Every tier of a stacked battery is open at the top for assembly. A flat border round that opening carries the lid's gasket and the tiers above; one part serves plinth, modules and control unit.

Datum: middle of the tier; x right, y back.

- Walls, inner faces: x = ±303.5 mm, y = ±118.5; 45° front bevels of 35 mm; rear corners of radius 8.5.
- The tier above stands on the outermost 1.5 mm with 3.4 kN.
- The gasket starts 3 mm inside the walls.
- Blind M4 nuts, body 6 mm, head 8 mm: (±53, -108), (±158, -108), (±264, -108), (±293, -79), (±293, 15), (±288, 108), (±172, 108), (±57, 108).
- Cell blocks pass down through the opening. They reach x = -284 and, for the last one, y = 98.5.
- Fitters' fingers reach under the opening's edge.
- IP65.
- 50,000 a year.

The opening and the seal compete for the same few millimetres. The last cell block comes down with its back at y = 98.5 and its end at x = -284, so the opening is 570 x 200 mm and clears it by 1.5 and 1 mm. That leaves a border 18.5 mm wide, wide enough for the gasket and the nuts. The nut heads end at least 4 mm from the opening.

The border is 2 mm thick. The tier above stands right beside the wall, and the frame's edge is welded to that wall, so the load passes over with hardly any lever. On about 2,400 mm² it makes 3,400 / 2,400 = 1.4 N/mm².

Sixteen 6 mm holes take the blind nuts; the plinth needs only eight. The outer corners follow the walls: 1.5 mm at the bevels and 8.5 mm at the rear. The opening's corners have 6 mm radii.

DC01 welds well, and a single stroke pierces and blanks the flat frame. The opening's lower edge is then ground to 0.3 mm at 45° to spare fingers. Powder coating follows welding.

The model, in build123d:

```python
"""Top frame. Fingers reach under the edge of its opening; its outer edge is welded."""

from math import sqrt
from build123d import *

WIDTH, DEPTH, BEVEL = 610, 240, 36
WALL = 1.5
PLATE = 2
EDGE_BREAK = 0.3  # ground at 45 degrees on the housings' cut edges that a hand meets
SEALED_NUT_D = 6
BACK_R = 10
OPENING_INSET = 20
SCREW_INSET = 12
SCREW_X, SCREW_Y = WIDTH / 2 - SCREW_INSET, DEPTH / 2 - SCREW_INSET
LID_SCREWS = [(s * x, y) for s in (-1, 1) for x, y in (
    (53, -SCREW_Y), (158, -SCREW_Y), (264, -SCREW_Y), (SCREW_X, -79), (SCREW_X, 15), (288, SCREW_Y), (172, SCREW_Y), (57, SCREW_Y))]


def level(z):
    return Plane.XY.offset(z)


def plan_corners(inset=0):
    """The tower's outline from above, anticlockwise from the rear left corner."""
    x, y, bevel = WIDTH / 2 - inset, DEPTH / 2 - inset, BEVEL - inset * (2 - sqrt(2))
    return [(-x, y), (-x, bevel - y), (bevel - x, -y), (x - bevel, -y), (x, bevel - y), (x, y)]


def plan(inset, front_r, z=0):
    with BuildSketch(level(z)) as outline:
        Polygon(*plan_corners(inset), align=None)
        fillet(outline.vertices().filter_by(lambda v: v.Y < 0), front_r)
        fillet(outline.vertices().filter_by(lambda v: v.Y > 0), max(BACK_R - inset, front_r))
    return outline.sketch


def discs(d, at=((0, 0),), plane=Plane.XY):
    with BuildSketch(plane) as outline:
        with Locations(*at):
            Circle(d / 2)
    return outline.sketch


def flat_at(part, z):
    """The largest level face of a part at height z."""
    return part.faces().filter_by(Plane.XY).filter_by(lambda f: abs(f.center().Z - z) < 0.01).sort_by(SortBy.AREA)[-1]


def pierce(sketch, reach=200):
    """Cuts a sketch through the part that is being built, to both sides of its plane."""
    extrude(sketch, reach, both=True, mode=Mode.SUBTRACT)


def top_frame_blank():
    with BuildPart() as part:
        extrude(plan(WALL, WALL), PLATE)
        pierce(plan(OPENING_INSET, 6))
        pierce(discs(SEALED_NUT_D, LID_SCREWS))
    return part.part


with BuildPart() as part:
    add(top_frame_blank())
    chamfer(flat_at(part, 0).inner_wires().sort_by(SortBy.LENGTH)[-1].edges(), EDGE_BREAK)

result = part.part
```
